Hard plastic fingertips slip, so each of the four fingers of a prosthetic hand gets a soft pad for gripping and for pinching against the thumb with about 4 N. The fingertip offers a seat about 7 mm wide and 0.8 mm below the surface beside it: a flat, 8.2 mm long, that bends away by 22° round a 3 mm radius and runs on toward the fingertip. The pad must stand proud of its surroundings, bear skin oils and sweat and be safe for people with a latex allergy; 160 a year are needed.

Nitrile rubber grips, stands skin oils and contains no latex. For 160 pads a year no mould is needed: a strip about 13.5 mm long is cut from 2 mm sheet. Cured rubber springs back from a bend, so the strip takes its shape on the seat itself, where it is held down until its glue has set.

With the seat 0.8 mm deep, a 2 mm pad stands 1.2 mm above the plastic, so the rubber meets an object first. The flat is 8 mm long and 7 mm wide. After it the pad follows the seat's 3 mm radius through 22° and ends in a straight facet 4 mm long. This facet does the pinching: 4 N on its 28 mm² or so is about 0.14 MPa, which rubber bears easily.

The four corners are rounded by 1.5 mm, so that they don't catch and peel.

CAD program (CadQuery, mm):

```python
"""Grip pad."""

import math
import cadquery as cq

PAD_W = 7
PAD_T = 2
PAD_CORNER = 1.5
PAD_FLAT = 8
PAD_R = 3
PAD_FACET = 4
PAD_SLANT = 22


def spot(angle, x=0, y=0):
    a = math.radians(angle)
    y += PAD_R
    return (x * math.cos(a) + y * math.sin(a), y * math.cos(a) - x * math.sin(a) - PAD_R)


def pad_section(slant, facet=PAD_FACET, thickness=PAD_T, flat=PAD_FLAT):
    """A pad seen from its side: a flat along X, a bend, and the facet."""
    return (
        cq.Workplane("XZ")
        .moveTo(0, 0)
        .lineTo(-flat, 0)
        .lineTo(-flat, thickness)
        .lineTo(0, thickness)
        .threePointArc(spot(slant / 2, 0, thickness), spot(slant, 0, thickness))
        .lineTo(*spot(slant, facet, thickness))
        .lineTo(*spot(slant, facet, 0))
        .lineTo(*spot(slant, 0, 0))
        .threePointArc(spot(slant / 2, 0, 0), (0, 0))
        .close()
    )


slant = PAD_SLANT

result = (
    pad_section(slant)
    .extrude(PAD_W / 2, both=True)
    .edges()
    .filter(lambda edge: edge.geomType() == "LINE" and math.isclose(edge.Length(), PAD_T, abs_tol=1e-5))
    .fillet(PAD_CORNER)
)
```
